Staff open this lid to reach a robot's tanks, and use the controls on it. A separate stiff plate inside carries hinges and seal, so this part is the outer skin.

Datum: the hinge axis at the rear; x forward, y to the left, z up.

- Covers x 18 to 558, up to 594 mm wide, above the tank's rim at z -13. The robot's agreed form is 608 mm wide and upright to z -8, then a chamfer to a flat top at z 52.
- A 2 mm seam to the front cover.
- Touch screen: body 147 × 227 mm (x × y), flange 158 × 238, at x 178.
- Recessed grip, 84 × 172 mm, at x 458.
- Controls with 22 mm barrels: x 340, y 0; x 245, y -148; x 185, y -142; x 145, y -138.
- Wet hands, detergent, knocks.
- 300 a year.

Hinge and seal loads go into the inner plate, so this part only has to keep its shape, carry the controls, pass the pull on the grip to that plate and shed water. A 4 mm ABS skin does that. Vacuum forming suits a shallow cover of 540 × 594 mm at 300 a year, since it needs only one plug.

The form helps. The lid's sides lie 7 mm inside the upright walls, so the skin is only a flat top with a broad chamfer, and lifts straight off. The front edge is cut across the top and meets the next cover in a plain seam.

The openings are routed from below. The one for the screen is 148 × 228 mm, which leaves 0.5 mm round the body and lets the flange cover the edge by 5 mm. The grip gets 84 × 172 mm with 16 mm corners. Four 22.3 mm holes take the standard control barrels, all in the flat top.

The model, in CadQuery:

```python
"""Lid. Drawn in the robot's place: x to the rear, y to the right, z up from the floor; the hinge axis lies at x 328, y 0, z 933."""

import math
import cadquery as cq

WIDEST = (28, 304)
NOSE_TURNS, TAIL_TURNS = (8, 21, 53, 8), (38, 36, 16)
SIDE_R = 1295
PLAN_HIGH = (WIDEST, (SIDE_R, 430, 170), (352, 180))
OVAL = ((32, 222), (600, 400, 150), (300, 190))
SKIN = 4
EDGE_R = 12
FLOOR_Z, SHOULDER_Z, TOP_Z = 220, 925, 985
LID_FRONT, LID_CORNER, LID_REAR, LID_INSET = -230, 243, 310, 7
SCREEN_X = 150
SCREEN = (148, 228)
BEACON_AT, STOP_AT, BUTTONS_AT, BUTTON_HOLE = (-12, 0), (83, 148), [(143, 142), (183, 138)], 22.3  # IEC 60947 22 mm panel holes
GRIP_X = -130
GRIP = (84, 172)
BODY_TOP = 920
X = cq.Vector(1, 0, 0)
Z = cq.Vector(0, 0, 1)


def sin(a):
    return math.sin(math.radians(a))


def cos(a):
    return math.cos(math.radians(a))


def tan(a):
    return math.tan(math.radians(a))


def oblong(w, h, r, x, z0, z1):
    """A block with rounded upright edges, from z0 to z1."""
    return cq.Workplane(origin=(x, 0, z0)).rect(w, h).extrude(z1 - z0).edges("|Z").fillet(r)


def plan_arcs(plan, inset=0):
    """Half a plan from nose to tail, as three points of each arc."""
    halves = []
    for way, radii, turns in ((-1, plan[1], NOSE_TURNS), (1, plan[2], TAIL_TURNS)):
        (x, y), a, arcs = plan[0], 0, []
        for r, turn in zip((*radii, None), turns):
            r = r or y / cos(a)
            cx, cy, b = x - way * r * sin(a), y - r * cos(a), a + turn
            arcs.append([(cx + way * (r - inset) * sin(t), cy + (r - inset) * cos(t)) for t in (a, (a + b) / 2, b)])
            x, y, a = cx + way * r * sin(b), cy + r * cos(b), b
        halves.append(arcs)
    return [arc[::-1] for arc in halves[0][::-1]] + halves[1]


def mirrored(arcs):
    return [[(x, -y) for x, y in arc[::-1]] for arc in arcs[::-1]]


def rim(plan):
    """Points round a plan at even turns from the nose, with their outward normals."""
    half = []
    for arc, turn in zip(plan_arcs(plan), (*NOSE_TURNS[::-1], *TAIL_TURNS)):
        edge, count = cq.Edge.makeThreePointArc(*[cq.Vector(*p) for p in arc]), max(round(turn / 7), 3)
        half += [(edge.positionAt(k / count), Z.cross(edge.tangentAt(k / count))) for k in range(count)]
    half.append((edge.positionAt(1), X))
    return half[:-1] + [(cq.Vector(p.x, -p.y), cq.Vector(n.x, -n.y)) for p, n in half[:0:-1]]


def hull_faces(wall):
    """Upright wall, shoulder blend, broad chamfer, crown blend and oval top, lofted that far inside the outer form."""
    low, high, rows, steps = rim(PLAN_HIGH), rim(OVAL), [], [0]
    for (p, n), (q, _), (p2, _), (q2, _) in zip(low, high, low[1:] + low[:1], high[1:] + high[:1]):
        slope = math.degrees(math.atan2(TOP_Z - SHOULDER_Z, (p - q).dot(n)))
        shoulder = p - n * EDGE_R + Z * (SHOULDER_Z - EDGE_R * tan(45 - slope / 2))
        crown = q - n * (EDGE_R * tan(slope / 2)) + Z * (TOP_Z - EDGE_R)
        blend = lambda centre, a, b: [centre + (n * sin(a + (b - a) * k / 3) + Z * cos(a + (b - a) * k / 3)) * (EDGE_R - wall) for k in range(4)]
        rows.append([p - n * wall + Z * (FLOOR_Z / 2), *blend(shoulder, 90, slope), *blend(crown, slope, 0)])
        steps.append(steps[-1] + (p2 - p).Length + (q2 - q).Length)
    wires = [cq.Wire.assembleEdges([cq.Edge.makeSpline(list(points), periodic=True, parameters=steps)]) for points in zip(*rows)]
    faces = [cq.Face.makeFromWires(wires[-1])]
    for a, b in ((0, 2), (1, 5), (4, 6), (5, 9)):
        faces += [f for f in cq.Solid.makeLoft(wires[a:b]).Faces() if f.geomType() != "PLANE"]
    return wires[0], faces


def hull_skin():
    (foot, outer), (inside, inner) = hull_faces(0), hull_faces(SKIN)
    shell = cq.Shell.makeShell([cq.Face.makeFromWires(foot, [inside]), *outer, *inner])
    return cq.Solid.makeSolid(shell).fix()


def lid_block(z0, z1):
    """The lid as seen from above, from z0 to z1."""
    x, y = WIDEST[0], WIDEST[1] - LID_INSET
    r = ((x - LID_FRONT) ** 2 + (y - LID_CORNER) ** 2) / (2 * (y - LID_CORNER))
    side = [[(x - r * sin(a), y - r + r * cos(a)) for a in (30, 15, 0)], *plan_arcs(PLAN_HIGH, LID_INSET)[len(NOSE_TURNS):]]
    outline = cq.Workplane(origin=(0, 0, z0)).moveTo(*side[0][0])
    for _, middle, end in [*side, *mirrored(side)]:
        outline = outline.threePointArc(middle, end)
    ends = cq.Workplane(origin=((LID_REAR + LID_FRONT) / 2, 0, z0)).rect(LID_REAR - LID_FRONT, 700).extrude(z1 - z0)
    return outline.close().extrude(z1 - z0).intersect(ends).edges("|Z and <X").fillet(6)


LID_HOLES = [BEACON_AT, STOP_AT, *BUTTONS_AT]

result = (
    lid_block(BODY_TOP - 8, 1100)
    .intersect(cq.Workplane(obj=hull_skin()))
    .cut(oblong(*SCREEN, 6, SCREEN_X, TOP_Z - 10, TOP_Z + 1))
    .cut(oblong(*GRIP, 16, GRIP_X, TOP_Z - 10, TOP_Z + 1))
    .cut(cq.Workplane(origin=(0, 0, TOP_Z - 10)).pushPoints(LID_HOLES).circle(BUTTON_HOLE / 2).extrude(11))
)
```
